A servo turns a parcel hook through this shaft. All positions run along its axis from the hook's middle plane, positive away from the servo.

The hook is 6 mm thick, with an 8 mm bore and a 3 mm pin across its middle. Two plastic bushes of 8 mm bore support the shaft, from 18.5 to 24 and from -6.5 to -12. The servo's output has 25 teeth, 5.9 mm over the tips and 5.35 mm at the roots. It runs from -17.4 to -13.6, and the servo's case begins at -17.4. Around the output there is room for 20 mm diameter.

The hook pulls sideways with 180 N. The servo stalls at 2.15 N m, and nothing may slip then. The shaft must not slide off the output. It works outdoors; we build 200 a year.

The shaft carries bending from the hook and torque from the servo, in the wet. I turn it from 303 stainless, which cuts freely and resists rust.

The shank is 7.96 mm, for free running in the 8 mm bushes. Between their middles, 30.5 mm apart, the load bends it with 180 × 21.25 × 9.25 / 30.5 = 1,160 N mm. At the 3 mm pin hole about 18 mm³ of section modulus remains, so the stress is 65 MPa. At stall the pin sees 2.15 / 0.008 = 270 N on each side.

A 14 mm collar, 4.8 mm long, surrounds the servo's output, with 0.3 mm to the case and to the bush. Its bore is broached with the 25 teeth, 4 mm deep, and runs 2 mm further to take the chips. The teeth carry all the torque. A cross hole in the collar takes an M2.5 set screw, which only stops the shaft from sliding off.

CAD program (CadQuery, mm):

```python
"""Hook shaft."""

import math
import cadquery as cq

CROSS_PIN_D = 3
RELEASE_Y = (-8, 76)
HOOK_Y = 14
HOOK_SHAFT_PLAY = 0.04
HOOK_COLLAR = (14, 4.8)
SPLINE_TEETH, SPLINE_ROOT_D, SPLINE_PLAY, SPLINE_SEAT, SPLINE_CHIP_ROOM, SPLINE_SCREW = 25, 5.35, 0.05, 4, 2, 2.1
HOOK_SHAFT_D = 8
SERVO_Y = 43
sin, cos = (lambda a, f=f: f(math.radians(a)) for f in (math.sin, math.cos))


def turned(profile):
    """Revolves (radius, place along the axis) points."""
    return cq.Workplane("XZ").polyline(profile).close().revolve(360, (0, 0, 0), (0, 1, 0))


SERVO_SPLINE = (5.9, 11.6, 15.4)
HOOK_SHAFT = (HOOK_Y - SERVO_Y + SERVO_SPLINE[1] + 0.3, HOOK_Y - RELEASE_Y[0] + 1)  # its ends, from the hook's middle plane, positive away from the servo


def servo_spline(play=0):
    """The 25-tooth spline of a standard servo."""
    corners = [((d + play) / 2, (k + share) * 360 / SPLINE_TEETH) for k in range(SPLINE_TEETH) for d, share in ((SERVO_SPLINE[0], 0), (SPLINE_ROOT_D, 0.5))]
    return [(-r * sin(a), r * cos(a)) for r, a in corners]


r, (back, front), bore = (HOOK_SHAFT_D - HOOK_SHAFT_PLAY) / 2, HOOK_SHAFT, (SPLINE_ROOT_D + SPLINE_PLAY) / 2
collar, shoulder, floor = HOOK_COLLAR[0] / 2, back + HOOK_COLLAR[1], back + SPLINE_SEAT + SPLINE_CHIP_ROOM

shaft = turned([(0, floor), (bore, floor), (bore, back), (collar, back), (collar, shoulder), (r, shoulder), (r, front - 0.5), (r - 0.5, front), (0, front)])
spline = cq.Workplane("XY", origin=(0, 0, back)).polyline(servo_spline(SPLINE_PLAY / 2)).close().extrude(SPLINE_SEAT)
cross_pin = cq.Workplane("XZ").circle(CROSS_PIN_D / 2).extrude(HOOK_SHAFT_D, both=True)
screw = cq.Workplane("XZ", origin=(0, 0, back + SPLINE_SCREW)).circle(2.5 / 2).extrude(-collar)

result = shaft.cut(spline).cut(cross_pin).cut(screw)
```
